- Two upright plates, front and rear, guide the lift that raises a wafer chuck by 10 mm; 120 a year.
- Heights are from the carriage they stand on, widths from the chuck's axis.
- Guide blocks: two on each plate's inner face, centred ±25 and 62.5 up. Each has four M3 threads, 20 x 20 apart and 3.5 deep.
- Carriage: M4 threads at ±50. Two 5 mm dowels at ±20 locate the front plate only; the rear one aligns itself on its blocks.
- A bar 8 wide crosses from plate to plate on the axis. Its underside is at 82.5, it is fitted from above, and one M3 screw holds it at each end.
- Sheet cover: underside at 125.5, M4 screws at ±25.
- Room: 17 outward from the blocks.
- Loads: a 1:4 wedge lifts with up to 3000 N before its motor stalls. Lift and chuck, about 5 kg, are accelerated at 5 m/s². Needles must land within 10 µm.

Stiffness across the plate matters most: each time the carriage stops, the chuck swings on its two plates, and the needles have to wait until it rests. I mill the plates from 6061, 82 wide and 12 thick. At 12, a plate is eight times as stiff this way as at 6.

Along the plate, the wedge pushes with 3000 / 4 = 750 N, 375 N on each. The foot's ears widen it to 114 and put the screws 100 apart, so one holds 375 x 62.5 / 107 = 220 N.

A slot 18 wide, open at the top, lets the bar drop in. Its floor has 4 mm corners from the cutter and still 10 mm of flat for the 8 mm bar.

The block screws are sunk to leave 9 under their heads, so an M3 x 12 enters 3 and does not bottom. Both plates are milled alike, dowel holes included; the rear one's stay empty.

CAD program (OpenSCAD, mm):

```openscad
// Z side plate.

$fn = 96;
eps = 0.01;

CLEAR_3 = 3.4;
CLEAR_4 = 4.5;
COUNTERBORE_3 = 6;
SLIP = 0.02;  // what a shaft or spigot is smaller than the hole that locates it
GUIDE_HOLES = 20;  // side of the square of screws in a block, as MGN12H
Z_RANGE = [-9, 1];
EAR_H = 10;
LIFT_BLOCK_H = 65;
LIFT_TOP = 99;
LIFT_GUIDE_XS = [-25, 25];
LIFT_GUIDE_Z = LIFT_TOP - LIFT_BLOCK_H / 2;
LIFT_GRIP = 9;
SIDE_PLATE_T = 12;
SIDE_PLATE_FEET = [-50, 50];
SIDE_PLATE_DOWELS = [-20, 20];
COVER_SCREWS = [-25, 25];
BRIDGE_H = 6;
BRIDGE_ROOM = 1.5;
BRIDGE_SEAT = 18;
BRIDGE_Z = LIFT_TOP + Z_RANGE[0] - BRIDGE_ROOM - BRIDGE_H;
COVER_Z = 125.5;
FOOT_W = 114;
PLATE_W = 82;
FILLET_R = 4;

module outline() {
    // Rounds the inner corners only
    offset(r = -FILLET_R) offset(delta = FILLET_R)
        difference() {
            union() {
                translate([-FOOT_W / 2, 0]) square([FOOT_W, EAR_H]);
                translate([-PLATE_W / 2, 0]) square([PLATE_W, COVER_Z]);
            }
            translate([-BRIDGE_SEAT / 2, BRIDGE_Z])
                square([BRIDGE_SEAT, COVER_Z - BRIDGE_Z + eps]);
        }
}

// Upright holes at xs, from low to high
module drill(d, low, high, xs = [0]) {
    for (x = xs)
        translate([x, 0, low]) cylinder(d = d, h = high - low);
}

// Hole for an M3 cap screw whose head sinks in at the +Y face
module counterbore(depth) {
    translate([0, SIDE_PLATE_T / 2 + eps, 0]) rotate([90, 0, 0]) {
        cylinder(d = CLEAR_3, h = SIDE_PLATE_T + 2 * eps);
        cylinder(d = COUNTERBORE_3, h = depth + eps);
    }
}

difference() {
    rotate([90, 0, 0])
        linear_extrude(height = SIDE_PLATE_T, center = true) outline();

    for (x = LIFT_GUIDE_XS, u = [-1, 1], v = [-1, 1])
        translate([x + u * GUIDE_HOLES / 2, 0,
                   LIFT_GUIDE_Z + (Z_RANGE[0] + Z_RANGE[1]) / 2 + v * GUIDE_HOLES / 2])
            counterbore(SIDE_PLATE_T - LIFT_GRIP);

    drill(3, BRIDGE_Z - 9, BRIDGE_Z + eps);
    drill(CLEAR_4, -eps, EAR_H + eps, SIDE_PLATE_FEET);
    drill(5 + SLIP, -eps, EAR_H, SIDE_PLATE_DOWELS);
    drill(4, COVER_Z - 12, COVER_Z + eps, COVER_SCREWS);
}
```
